The fixed part of a 20-bit optical encoder. It holds the light source, the code disc's bearings and the reader board in line. Datum: the plane of its mounting feet, on the axis; all depths are behind it.

- Bearings: two, 24 mm outside and 5 wide, from 2.5 to 12.5 deep; bonded, since a press fit would upset their preload.
- Code disc: 39 mm across, front face 15.5 deep, turning at up to 5000 rpm. It must be shielded from dust.
- Reader board: 57 mm across, front face 17.7 deep, located by two 2 mm dowels and held by three M2.5 screws. The reading gap is only 0.3 mm.
- Infrared emitter, TO-46 can, at (0, -17.5), shining back at the disc.
- A flat spring fixes the feet with M2.5 screws at (8, ±24); it carries only bearing drag.
- Surroundings: a bore of about 73 mm, about 100 °C.
- 20,000 a year.

One die casting in A380 combines bearing boss, floor, dust ring and emitter holder; the board closes the ring, but for an 8 mm hole over the hub's screw. With a single piece between bearings and board, few errors add up in the 0.3 mm gap.

The bearing seat and the board's face are turned in one chucking, so the disc runs parallel to the reader. The seat is 24.02 mm, which leaves 0.02 mm for the bond. Its shoulder has a 21.5 mm hole and so touches only the outer ring.

The dust ring is 42 mm inside, 1.5 mm clear of the disc all round. Outside it, five posts on a radius of 25.3 mm take the three screws and two dowels. The dowel angles, 125° and 340°, are not opposite each other, so the board fits one way only. Two of the posts continue forward as the feet. The emitter's rim sits in a counterbore 1.7 mm deep in the floor, 8.9 mm behind the feet, which leaves its can about 1.5 mm from the disc. The rim of a TO-46 can has a tab that stands out about 1 mm, to some 3.7 mm from the emitter's axis; a plain 5.6 mm circle ends at 2.8 mm and would keep the emitter from going in. So the counterbore has a slot for the tab, 1.5 mm wide, 1.7 mm deep and reaching 4.5 mm from the emitter's axis, at 45° to the line of its leads and away from the bearing boss. The holder leaves 3.1 mm of metal under the slot, so it lets no dust through.

The model, in build123d:

```python
"""Encoder base. Bearing boss, floor, dust ring and emitter holder in one; the board closes it."""

import functools
import math
from build123d import *

X_TETHER = -123.5  # front face of the flat spring; each X is counted along the axis from the motor's mounting face, while the part itself has its feet on z = 0
X_PAIR = -126.3  # front face of the encoder's own bearings
SIZE = 100  # wider than the part, so that the facing cuts reach past its edge
HALF = SIZE / 2
STOCK = 0.5  # on cast faces that are machined
DOWEL_SPARE = 0.5
REAM_STOCK, REAM_SHORT = 0.2, 1  # a reamed hole is drilled so much narrower and deeper
PITCH = {2.5: 0.45, 3: 0.5, 4: 0.7}
ENCODER_BEARING = (15, 24, 5, 17.9, 2.4)  # 6802, two as a matched pair with a light preload; both rings are bonded, since a press fit would raise it
HUB_CHAMFER = 0.3
HUB_SHOULDER_T = 0.7
HUB_FLANGE_T = 2
DISC_T = 1
TRACK_R = 17.5
GAP_SHIM_T = 0.3
READING_GAP, DETECTOR_HIGH = 0.3, 0.9  # 1024 lines lie 0.107 apart; light that spreads by 2 degrees leaves 0.8 of their contrast
X_PAIR_BACK = X_PAIR - 2 * ENCODER_BEARING[2]
X_DISC = X_PAIR_BACK - HUB_SHOULDER_T - HUB_FLANGE_T - GAP_SHIM_T
X_BOARD = X_DISC - DISC_T - READING_GAP - DETECTOR_HIGH
TETHER_T = 0.3
LINK_END = 8
FOOT_SPREAD = 24
X_BASE = X_TETHER - TETHER_T
BASE_HIGH = X_BASE - X_BOARD
BASE_NOSE, BASE_FLOOR, BASE_FLOOR_T, BASE_WALL = -1, -7.2, 2.5, 2.2
BASE_BOSS_D, BASE_HOLE_D, BASE_RING_D, BASE_POST_D, BOND_PLAY = 29, 21.5, 42, 6.8, 0.02
BASE_POST_R = math.hypot(LINK_END, FOOT_SPREAD)
FOOT_THREAD, FOOT_DRILLED, BOARD_THREAD, BOARD_DRILLED = 6.5, 7.3, 5.2, 6
BOARD_PIN_ANGLES = (125, 340)
BOARD_PIN_D = 2
BOARD_PIN_IN = 4
EMITTER_AT, EMITTER_SEAT, EMITTER_HOLE, EMITTER_POCKET, HOLDER_D, HOLDER_END = (0, -TRACK_R), -8.9, 4.8, 5.6, 8.5, -12
EMITTER_TAB_W, EMITTER_TAB_REACH, EMITTER_TAB_ANGLE = 1.5, 4.5, 225  # slot for the tab on the emitter's rim, counted from the emitter's axis; the leads lie along x


def turned(point, angle):
    """A point in the plane, turned about the origin."""
    c, s = math.cos(math.radians(angle)), math.sin(math.radians(angle))
    return (point[0] * c - point[1] * s, point[0] * s + point[1] * c)


def slope(angle):
    return math.tan(math.radians(angle))


FEET = [(LINK_END, side * FOOT_SPREAD) for side in (-1, 1)]
BOARD_SCREWS = [*FEET, (-BASE_POST_R, 0)]
BOARD_PINS = [turned((BASE_POST_R, 0), angle) for angle in BOARD_PIN_ANGLES]
BASE = (Align.CENTER, Align.CENTER, Align.MIN)
HUNG = (Align.CENTER, Align.CENTER, Align.MAX)


def section(points):
    """A half section for revolving about z, from (radius, z) or (radius, z, corner radius)."""
    with BuildSketch(Plane.XZ) as half:
        Polygon(*[p[:2] for p in points], align=None)
        for r, z, corner in (p for p in points if len(p) == 3):
            fillet(half.vertices().sort_by_distance((r, z, 0))[0], corner)
    return half.sketch


def drafted(outline, z0, z1, angle):
    """An outline at z0, drawn in by the draft angle on its way to z1."""
    face = Pos(0, 0, z0) * outline.face()
    face = face if face.normal_at().Z * (z1 - z0) > 0 else -face
    return Solid.extrude_taper(face, (0, 0, z1 - z0), angle)


def tapped(thread, drilled):
    """A blind hole down from z = 0: the thread at its major diameter, the tap drill below it with its point."""
    d, deep = thread
    core = (d - PITCH[d]) / 2
    with BuildPart() as hole:
        revolve(section([(0, 0), (d / 2, 0), (d / 2, -deep), (core, -deep), (core, -drilled), (0, -drilled - core * slope(20))]), Axis.Z)
    return hole.part


def reamed(d, deep):
    """A blind hole down from z = 0, with the rest of its drilled hole and the drill's point below it."""
    core, drilled = (d - REAM_STOCK) / 2, deep + REAM_SHORT
    with BuildPart() as hole:
        revolve(section([(0, 0), (d / 2, 0), (d / 2, -deep), (core, -deep), (core, -drilled), (0, -drilled - core * slope(20))]), Axis.Z)
    return hole.part


BASE_SEAT_D, BASE_SHOULDER, BASE_BOSS_END = ENCODER_BEARING[1] + BOND_PLAY, X_PAIR - X_BASE, X_PAIR_BACK - X_BASE


@functools.cache
def base_casting():
    """The encoder base as it leaves the die, which parts at the floor's front face; the finished feet stand on z = 0."""
    ring, boss, seat, floor = BASE_RING_D / 2, BASE_BOSS_D / 2, BASE_SEAT_D / 2, BASE_FLOOR - BASE_FLOOR_T
    rim, boss_end, web = -BASE_HIGH - STOCK, BASE_BOSS_END - STOCK, BASE_SHOULDER + 0.3
    with BuildSketch() as holder:  # joins boss and dust ring
        with Locations(EMITTER_AT):
            RectangleRounded(HOLDER_D, HOLDER_D + 1.5, 1.5)
    with BuildPart() as casting:
        revolve(section([(0, BASE_NOSE), (boss - 0.3, BASE_NOSE, 0.8), (boss, BASE_FLOOR, 0.8), (ring + BASE_WALL + 0.3, BASE_FLOOR), (ring + BASE_WALL, rim), (ring + 0.2, rim),
                         (ring - 0.3, floor, 0.8), (boss + 0.2, floor, 0.8), (boss - 0.1, boss_end), (seat - 0.25, boss_end), (seat - 0.85, web, 0.8), (0, web)]), Axis.Z)
        add(drafted(holder.sketch, floor, HOLDER_END, 5))
        with Locations(*[(x, y, BASE_FLOOR) for x, y in BOARD_SCREWS + BOARD_PINS]):
            Cone(BASE_POST_D / 2 - 0.35, BASE_POST_D / 2, BASE_FLOOR - rim, align=HUNG)
        with Locations(*[(x, y, BASE_FLOOR) for x, y in FEET]):
            Cone(BASE_POST_D / 2, BASE_POST_D / 2 - 0.45, STOCK - BASE_FLOOR, align=BASE)
    return casting.part


seat, hole, boss, c = BASE_SEAT_D / 2, BASE_HOLE_D / 2, BASE_BOSS_D / 2, HUB_CHAMFER
with BuildPart() as base:
    add(base_casting())
    # bearing seat and the board's seat, turned in one chucking; then the feet
    revolve(section([(0, 0), (hole, 0), (hole, BASE_SHOULDER), (seat, BASE_SHOULDER), (seat, BASE_BOSS_END + c), (seat + c, BASE_BOSS_END), (boss + 0.5, BASE_BOSS_END),
                     (boss + 0.5, -BASE_HIGH), (HALF, -BASE_HIGH), (HALF, -BASE_HIGH - 1), (0, -BASE_HIGH - 1)]), Axis.Z, mode=Mode.SUBTRACT)
    Cylinder(HALF, 1, align=BASE, mode=Mode.SUBTRACT)
    with Locations(*FEET):
        add(tapped((2.5, FOOT_THREAD), FOOT_DRILLED), mode=Mode.SUBTRACT)
    with Locations(*[Location((x, y, -BASE_HIGH), (180, 0, 0)) for x, y in BOARD_SCREWS]):
        add(tapped((2.5, BOARD_THREAD), BOARD_DRILLED), mode=Mode.SUBTRACT)
    with Locations(*[Location((x, y, -BASE_HIGH), (180, 0, 0)) for x, y in BOARD_PINS]):
        add(reamed(BOARD_PIN_D, BOARD_PIN_IN + DOWEL_SPARE), mode=Mode.SUBTRACT)
    with Locations((*EMITTER_AT, BASE_FLOOR)):
        CounterBoreHole(EMITTER_HOLE / 2, EMITTER_POCKET / 2, BASE_FLOOR - EMITTER_SEAT, BASE_FLOOR - HOLDER_END + 1)
    with BuildSketch(Location((*EMITTER_AT, BASE_FLOOR), (0, 0, EMITTER_TAB_ANGLE))):
        with Locations((EMITTER_TAB_REACH / 2, 0)):
            SlotOverall(EMITTER_TAB_REACH, EMITTER_TAB_W)
    extrude(amount=EMITTER_SEAT - BASE_FLOOR, mode=Mode.SUBTRACT)

result = base.part
```
